Each side of a robot's ball-shaped head carries a round ear, for looks. It also covers the place where the head's two half shells meet.

Datum: the middle of the head, along the ear's axis.
- The head is an ABS sphere, radius 285. Its seam runs straight through under the ear.
- A separate cap with a flat base 126 mm across and about 29 mm high is fixed on the ear's middle.
- Ear and cap together may reach 340 mm from the middle of the head, so that the robot passes doorways.
- No sharp edges: it is at a child's height.
- Light, since it sits high up.
- Painted in its own colour, used indoors.
- 200 a year.

A light, rounded cover with no load is a job for thermoforming. ABS of 2.5 mm bonds to the ABS head and takes paint.

The shape is a shallow hollow dish, about 235 mm across where it meets the head. Its side leans in by 36°, then flattens to a face 294 mm from the middle of the head, 9 mm proud of the sphere. With the cap that makes about 323 mm, inside the limit of 340. The lean also lets the dish leave its mould freely.

Both corners are rounded with 22 mm. The face stays flat to a radius of about 72, so the cap's base of 63 sits on it fully.

The rim is trimmed to a sphere of 285.2, which leaves 0.2 mm for glue and seats it evenly all round. Bonded to both half shells, the ear ties the seam together as well as hiding it.

CAD program (build123d, mm):

```python
"""Ear."""

from build123d import *

BOND = 0.2  # glue line
HEAD_R = 285
EAR_PROFILE, EAR_BLEND, EAR_WALL = [(121, 255), (104, 278), (78, 294)], 22, 2.5  # radius, distance from the middle of the head


def ear_form(inset=0, run=0):
    """The ear as a solid, along z from the middle of the head."""
    (r0, h0), (r1, h1), (r2, h2) = EAR_PROFILE
    run += 2 * inset
    with BuildPart() as form:
        with BuildSketch(Plane.XZ) as side:
            Polygon((-r2, h0 - run), (r0 + run * (r0 - r1) / (h1 - h0), h0 - run), (r1, h1), (r2, h2), (-r2, h2), align=None)
            for corner in EAR_PROFILE[1:]:
                fillet(side.vertices().sort_by_distance(corner)[0], EAR_BLEND)
            if inset:
                offset(amount=-inset, kind=Kind.INTERSECTION)
            split(bisect_by=Plane.YZ)
        revolve(axis=Axis.Z)
    return form.part


outside, inside = ear_form(), ear_form(EAR_WALL)
with BuildPart() as ear:
    add(outside)
    add(inside, mode=Mode.SUBTRACT)
    Sphere(HEAD_R + BOND, mode=Mode.SUBTRACT)

result = ear.part
```
